- Front housing of a shaft encoder; spindle, optics, board and cover all locate on it.
- Datum: mounting face and shaft axis; z rearward, angles from +x.
- Bracket: bore 31.75 mm, 8 deep; four M5 on a 52.4 square.
- Bearings: two 10 × 26 × 8, front faces at z −1.5 and 20; behind them a 40 N wave washer, a 1 mm shim and a 26 mm circlip at z 30.4.
- Seal: 25.4 × 3.2, ahead of the bearings.
- Cover: bore 59.5, rim at z 6.35; O-ring 57 × 1.5; 4-40 screws at radius 24.8, 0° and 180°; 2.5 key pin at (17.5, −28).
- Board: underside z 39; at radius 24.8, 4-40 screws at 30°, 150°, 270° and 2.5 dowels at 60°, 240°.
- Optics at radius 19, 210°: 8 mm square mask on z 33, LED (5.4 mm) at z 27, leads to the board.
- Glass disc, 42 mm, turns at z 34.1.
- Loads: bearings 356 N and 200 N radial, 177 N axial.
- 0 to 70 °C, dust; 4,000 a year.

Many seats at different heights, 4,000 times a year, call for a die casting in aluminium A380 with only seats, fits and holes machined. The die parts at the back of the flange. Pockets cored down to z 3.5 leave a 3 mm spigot wall at the rim and 2.4 mm ribs to the three board posts.

Both bearings share one 26.02 mm bore, finished from the rear, so their seats cannot be out of line with each other. The 0.02 mm leaves room for retaining compound. A lip of 22 mm inside diameter stops the front ring: 177 N and 40 N of preload on about 125 mm², inside the ring's chamfer, make 1.7 MPa.

The posts are 6 mm across at the top and clear the turning disc by about 0.65 mm. The two dowel posts end at z 38, 1 mm below the board, so only the screw posts set its height. Mask and LED share one boss, with the mask's seat milled at z 33. A slot cored beside the LED lets its leads out to the board.

The part in CadQuery (millimetres):

```python
"""Base."""

import math
import cadquery as cq

STOCK = 0.4  # left on the castings where they are machined
EDGE = 0.4  # broken edges
SCREW_D = 2.845
TAP_DRILL = 2.25
TAP_DEPTH, DRILL_DEPTH, SINK_D = 8.5, 10.5, 3.8
FLANGE, FLANGE_T, FLANGE_R, FLANGE_DRAFT = 67.3, 6.35, 5, 2
BOLT_PITCH, BOLT_D = 52.37, 5.6
PILOT_D, PILOT_L = 31.75, 7.62
SEAL_D, SEAL_T, SEAL_RECESS = 25.4, 3.2, 1
SEAL_Z = SEAL_RECESS - PILOT_L
SEAL_LEAD_IN, SEAL_LEAD_ANGLE = 0.9, 20
SPIGOT_D, SPIGOT_Z, SPIGOT_WALL = 59.4, 15, 3  # carries the cover
ORING_Z = 10.5
ORING_GROOVE_D, ORING_GROOVE_W = 57.1, 2
TOWER_D, TOWER_Z, LIP_D = 31.5, 33.4, 22  # bearing housing
FLOOR_Z = 3.5
RIB_T = 2.4
POCKET_R = 1.6
BOSS_DRAFT, POCKET_DRAFT = 1.5, 3
POST_D, POST_R, POST_ANGLES = 6, 24.8, (30, 150, 270)  # board screws
LUG_ANGLES = (0, 180)  # two more posts, for the cover screws
DOWEL_ANGLES, DOWEL_POST_Z = (240, 60), 38  # two posts that end short of the board; their dowels register it to the mask
DOWEL_SEAT_D, DOWEL_SEAT_L, DOWEL_DRILL_L, DOWEL_SINK_D = 2.49, 7.5, 8.5, 3  # reamed after the tap drill, for a press fit
KEY_AT = (17.5, -28)
KEY_OUT = 2.8
KEY_HOLE = 3.1
BEARING_D = 26
BEARING_W = 8
FRONT_BEARING_Z, REAR_BEARING_Z = -1.5, 20
BORE_D = BEARING_D + 0.02  # one bore for both, with room for the compound
WAVE_H = 1.4
WAVE_Z = REAR_BEARING_Z + BEARING_W
SHIM_T = 1
SHIM_Z = WAVE_Z + WAVE_H
BORE_RING_D, BORE_RING_T, RING_PLAY, BORE_RING_Z = 27.2, 1.2, 0.1, SHIM_Z + SHIM_T  # DIN 472 groove
OPTIC_R = 19
OPTIC_ANGLE = 210
MASK_SEAT_D = 12.7
MASK_Z = TOWER_Z - STOCK
LED_Z = MASK_Z - 6
LED_SEAT_D = 5.9
LED_BOSS_D = 8.5
LED_SLOT_W, LED_SLOT_L, LED_SLOT_Z = 4.2, 5.2, 5.5  # cores the boss, and passes the leads and the TO-46 tab
BOARD_Z = 39
COVER_D = 63.5


def slope(degrees):
    return math.tan(math.radians(degrees))


def around(radius, angles, z=0):
    return [cq.Location((0, 0, 0), (0, 0, 1), angle) * cq.Location((radius, 0, z)) for angle in angles]


OPTIC = around(OPTIC_R, (OPTIC_ANGLE,))[0]


def turned(*outline):
    """A body of revolution about z from (radius, z) corners."""
    return cq.Workplane("XZ").polyline(outline).close().revolve(360, (0, 0, 0), (0, 1, 0))


def ring(outside, inside, length):
    return turned((inside / 2, 0), (outside / 2, 0), (outside / 2, length), (inside / 2, length))


def drafted(sketch, top, bottom, degrees):
    """The faces of a sketch, carried from z = top down to bottom and narrowing on the way."""
    solids = []
    for face in sketch:
        upper = face.outerWire().translate(cq.Vector(0, 0, top))
        lower = upper.offset2D((bottom - top) * slope(degrees), "intersection")[0].translate(cq.Vector(0, 0, bottom - top))
        solids.append(cq.Solid.makeLoft([upper, lower], True))
    return cq.Workplane("XY").newObject(solids)


def base_casting():
    """The base as it leaves the die, which parts at the back of the flange."""
    pilot, spigot, bore, lip, seal = PILOT_D / 2 + STOCK, SPIGOT_D / 2 + STOCK, BEARING_D / 2 - 0.2, LIP_D / 2 - STOCK, SEAL_D / 2 - STOCK
    front, seal_floor, bore_floor, draft = -PILOT_L - STOCK, SEAL_Z + SEAL_T - STOCK, FRONT_BEARING_Z + STOCK, slope(BOSS_DRAFT)
    bosses = [(place, POST_D, BOARD_Z + STOCK) for place in around(POST_R, POST_ANGLES + LUG_ANGLES)]
    bosses += [(place, POST_D, DOWEL_POST_Z) for place in around(POST_R, DOWEL_ANGLES)]
    bosses += [(cq.Location(), TOWER_D, TOWER_Z), (OPTIC, LED_BOSS_D, TOWER_Z)]

    flange = cq.Sketch().rect(FLANGE, FLANGE).vertices().fillet(FLANGE_R)
    casting = (
        drafted(flange, FLANGE_T, -STOCK, FLANGE_DRAFT)
        .union(turned((0, front), (pilot, front), (pilot + PILOT_L * draft, -STOCK), (0, -STOCK)))
        .union(turned((0, FLANGE_T), (spigot + (SPIGOT_Z - FLANGE_T) * draft, FLANGE_T), (spigot, SPIGOT_Z), (0, SPIGOT_Z)))
    )
    for z in (-STOCK, FLANGE_T):  # roots of pilot and spigot
        casting = casting.edges().filter(lambda e: abs(e.Center().z - z) < 0.01).sort(lambda e: e.Length())[-1].fillet(0.6)
    for place, d, top in bosses:
        boss = cq.Solid.makeCone(d / 2 + (top - SPIGOT_Z) * draft, d / 2, top - SPIGOT_Z, cq.Vector(0, 0, SPIGOT_Z))
        casting = casting.union(boss.moved(place))

    # Three cored pockets leave the spigot's wall and a rib to each board-screw post
    pockets = cq.Sketch().circle(SPIGOT_D / 2 - SPIGOT_WALL)
    for place, d, top in bosses:
        pockets = pockets.push([place]).circle(d / 2 + (top - SPIGOT_Z) * draft + 0.2, mode="s")
    pockets = pockets.push(around(POST_R / 2, POST_ANGLES)).rect(POST_R, RIB_T, mode="s")
    pockets = pockets.reset().clean().vertices().fillet(POCKET_R)
    casting = casting.cut(drafted(pockets, SPIGOT_Z, FLOOR_Z, POCKET_DRAFT))
    casting = casting.edges().filter(lambda e: abs(e.Center().z - FLOOR_Z) < 0.01).fillet(POCKET_R / 2)

    slot = cq.Sketch().push([OPTIC * cq.Location((LED_SLOT_L / 2, 0, 0))]).slot(LED_SLOT_L, LED_SLOT_W)
    casting = casting.cut(drafted(slot, TOWER_Z, LED_SLOT_Z, BOSS_DRAFT))
    key_depth = KEY_OUT + 0.4
    casting = casting.cut(cq.Solid.makeCone(KEY_HOLE / 2, KEY_HOLE / 2 + 0.25, key_depth, cq.Vector(*KEY_AT, FLANGE_T - key_depth)))

    core = (
        cq.Sketch()
        .polygon([(0, front), (seal, front), (seal - 0.3, seal_floor), (lip - 0.2, seal_floor), (lip, bore_floor),
                  (bore - TOWER_Z * draft, bore_floor), (bore, TOWER_Z), (0, TOWER_Z), (0, front)])
        .vertices(cq.selectors.BoxSelector((lip + 1, front + 1, -1), (bore + 1, TOWER_Z - 1, 1)))
        .fillet(0.6)
    )
    return casting.cut(cq.Workplane("XZ").placeSketch(core).revolve(360, (0, 0, 0), (0, 1, 0)))


def tapped_hole():
    """A blind, countersunk 4-40 hole from z = 0 downward."""
    return turned((0, 0), (SINK_D / 2, 0), (SCREW_D / 2, (SCREW_D - SINK_D) / 2), (SCREW_D / 2, -TAP_DEPTH), (TAP_DRILL / 2, -TAP_DEPTH),
                  (TAP_DRILL / 2, -DRILL_DEPTH), (0, -DRILL_DEPTH - TAP_DRILL / 2 * slope(31)))


def dowel_hole():
    """A blind, countersunk and reamed hole from z = 0 downward."""
    sink, seat, drill = DOWEL_SINK_D / 2, DOWEL_SEAT_D / 2, TAP_DRILL / 2
    return turned((0, 0), (sink, 0), (seat, seat - sink), (seat, -DOWEL_SEAT_L), (drill, -DOWEL_SEAT_L), (drill, -DOWEL_DRILL_L),
                  (0, -DOWEL_DRILL_L - drill * slope(31)))


pilot, spigot, bore, seal, front = PILOT_D / 2, SPIGOT_D / 2, BORE_D / 2, SEAL_D / 2, -PILOT_L
base = base_casting()

# Mounting face and pilot
base = base.cut(turned((0, front - 1), (FLANGE, front - 1), (FLANGE, 0), (pilot, 0), (pilot, front + 0.2), (pilot - 0.2, front), (0, front)))
mounting_face = base.faces("|Z").filter(lambda f: abs(f.Center().z) < 0.01).val()
base = base.newObject(mounting_face.outerWire().Edges()).chamfer(EDGE)

# Seal seat, lip and bearing bore with its circlip groove
base = base.cut(
    turned((0, front), (seal + SEAL_LEAD_IN * slope(SEAL_LEAD_ANGLE), front), (seal, front + SEAL_LEAD_IN), (seal, SEAL_Z + SEAL_T),
           (LIP_D / 2, SEAL_Z + SEAL_T), (LIP_D / 2, FRONT_BEARING_Z), (bore, FRONT_BEARING_Z), (bore, TOWER_Z - EDGE), (bore + EDGE, TOWER_Z),
           (0, TOWER_Z))
)
base = base.cut(cq.Workplane("XY", origin=(0, 0, BORE_RING_Z - RING_PLAY)).circle(BORE_RING_D / 2).extrude(BORE_RING_T + RING_PLAY))

# Spigot with its lead-in and O-ring groove
base = base.cut(turned((spigot, FLANGE_T), (spigot + 2, FLANGE_T), (spigot + 2, SPIGOT_Z), (spigot - EDGE, SPIGOT_Z), (spigot, SPIGOT_Z - 1)))
base = base.cut(ring(COVER_D, ORING_GROOVE_D, ORING_GROOVE_W).translate((0, 0, ORING_Z - ORING_GROOVE_W / 2)))

bolt_hole = turned((0, 0), (BOLT_D / 2 + 0.2, 0), (BOLT_D / 2, 0.2), (BOLT_D / 2, FLANGE_T), (0, FLANGE_T)).val()
base = base.cut(cq.Workplane("XY").rarray(BOLT_PITCH, BOLT_PITCH, 2, 2).eachpoint(lambda place: bolt_hole.moved(place)))

base = base.cut(cq.Workplane("XY", origin=(0, 0, BOARD_Z)).circle(FLANGE).extrude(STOCK))
for place in around(POST_R, POST_ANGLES + LUG_ANGLES, BOARD_Z):
    base = base.cut(tapped_hole().val().moved(place))
for place in around(POST_R, DOWEL_ANGLES, DOWEL_POST_Z):
    base = base.cut(dowel_hole().val().moved(place))

# Seats for the mask and, under it, the LED
base = base.cut(cq.Workplane("XY", origin=(0, 0, MASK_Z)).polarArray(OPTIC_R, OPTIC_ANGLE, 360, 1).circle(MASK_SEAT_D / 2).extrude(STOCK))
base = base.cut(cq.Workplane("XY", origin=(0, 0, LED_Z)).polarArray(OPTIC_R, OPTIC_ANGLE, 360, 1).circle(LED_SEAT_D / 2).extrude(TOWER_Z - LED_Z))

result = base
```
